One bracket, two jobs: it trips the limit switches of a vertical axis and carries the moving end of an energy chain. We need 40 a year. Measure from the carriage's centre: outward, up, and back from its rear face.

- Carriage: M3 threads 48 out, at heights -31, 0 and 31.
- Roller screws 36.5 out, at heights ±46, 15 across and standing 8 back.
- Inductive switches: faces 35.4 out, 18 wide, centred 19 back; their target should pass about 3 mm away. The lower one must trip when it is 36 below the centre, the upper one when it is 90 above. Each then stays covered for 90 mm more travel.
- Chain end: 36 wide, centred 74 out, with two M3 screws 14 apart at height 74. Chain and cables pull with under 20 N.

There is no room for nuts behind the chain screws.

Inductive switches want steel, and an angle does both jobs, so I laser it from 2.28 mm S235 and bend it once.

The blade stands 38.4 mm out, 3 mm from the switches, and runs back 28 mm to cover their full width. It reaches from 36 below the carriage's centre to 90 above, so its ends trip the two switches. At 126 mm long it covers each for the 90 mm that follow.

The foot lies on the carriage's back on three M3 screws. It is 56 mm wide, enough for the whole chain end. The chain's two M3 threads are cut straight in the sheet, which gives them over four pitches without nuts.

The upper roller screw stands where the bend would run. So over the top 54 mm the corner is cut away: the foot starts 9 mm out and the blade 10 mm back, which clears the screw by 2 mm or more. The lower end stops short of the other screw.

The model, in FreeCAD:

```python
"""Lift flag. The origin is the bend's outer corner at the top end, on the carriage's rear face, 38.4 out and 90 above its centre; x runs outward, y back, z down."""

import math

import FreeCAD as App
import Part
from FreeCAD import Vector

SIDES = (-1, 1)
Y = Vector(0, 1, 0)
CLEAR = {3: 3.4, 4: 4.5, 5: 5.5, 6: 6.6, 8: 9}
CHANNEL_W = 50.8
PROFILE_W = CHANNEL_W
BACK_Y = -36
RIG_X = 48
RIG_HOLES = (-31, 0, 31)
SWITCH_T = 10
FLAG_T, FLAG_BACK, SENSE_GAP = 2.28, -8, 3
FLAG_X = PROFILE_W / 2 + SWITCH_T + SENSE_GAP
FLAG_BEND, FLAG_NECK = 36, 10  # beyond the bend's ends, foot and blade are cut back from the roller studs
LIFT_FLAG = dict(z=(-FLAG_BEND, 90), foot=56, relief=9, screws=RIG_HOLES)  # its wide foot carries the energy chain's moving end
CHAIN_X = 74
CHAIN_RISE = 45
CHAIN_END_HOLES = [(s * 7, 29) for s in SIDES]


def drilled(points, way, d, depth):
    return [Part.makeCylinder(d / 2, depth, p, way) for p in points]


def block(x, y, z):
    """A box between two values on each axis."""
    return Part.makeBox(
        abs(x[1] - x[0]), abs(y[1] - y[0]), abs(z[1] - z[0]),
        Vector(min(x), min(y), min(z)),
    )


def angle_section(leg_x, leg_y, t):
    """A right angle of sheet, its outer corner at the origin, bent to an inner radius of one thickness."""
    r = 2 * t
    outer_mid = r - r * math.sqrt(0.5)
    inner_mid = r - t * math.sqrt(0.5)
    outer = Part.Arc(Vector(0, r, 0), Vector(outer_mid, outer_mid, 0), Vector(r, 0, 0))
    inner = Part.Arc(Vector(r, t, 0), Vector(inner_mid, inner_mid, 0), Vector(t, r, 0))
    foot = Part.makePolygon([Vector(r, 0, 0), Vector(leg_x, 0, 0), Vector(leg_x, t, 0), Vector(r, t, 0)])
    blade = Part.makePolygon([Vector(t, r, 0), Vector(t, leg_y, 0), Vector(0, leg_y, 0), Vector(0, r, 0)])
    return Part.Face(Part.Wire([outer.toShape()] + foot.Edges + [inner.toShape()] + blade.Edges))


FLAG_BLADE = FLAG_BACK - BACK_Y
FLAG_THREADS = [(CHAIN_X - FLAG_X + x, LIFT_FLAG["z"][1] - CHAIN_RISE - z) for x, z in CHAIN_END_HOLES]


def flag_sizes(f):
    """Length, the bend's ends, and holes (x, z)."""
    low, high = f["z"]
    return high - low, (high - FLAG_BEND, high + FLAG_BEND), [(RIG_X - FLAG_X, high - z) for z in f["screws"]]


f = LIFT_FLAG
threads = FLAG_THREADS

length, bend_ends, holes = flag_sizes(f)
piece = angle_section(f["foot"], FLAG_BLADE, FLAG_T).extrude(Vector(0, 0, length))
for z, s in zip(bend_ends, SIDES):
    piece = piece.cut(block((0, f["relief"]), (0, FLAG_NECK), (z, z + s * length)))
piece = piece.cut(drilled([Vector(x, 0, z) for x, z in holes], Y, CLEAR[3], FLAG_T))
piece = piece.cut(drilled([Vector(x, 0, z) for x, z in threads], Y, 3, FLAG_T))

result = piece.removeSplitter()
Part.show(result)
```
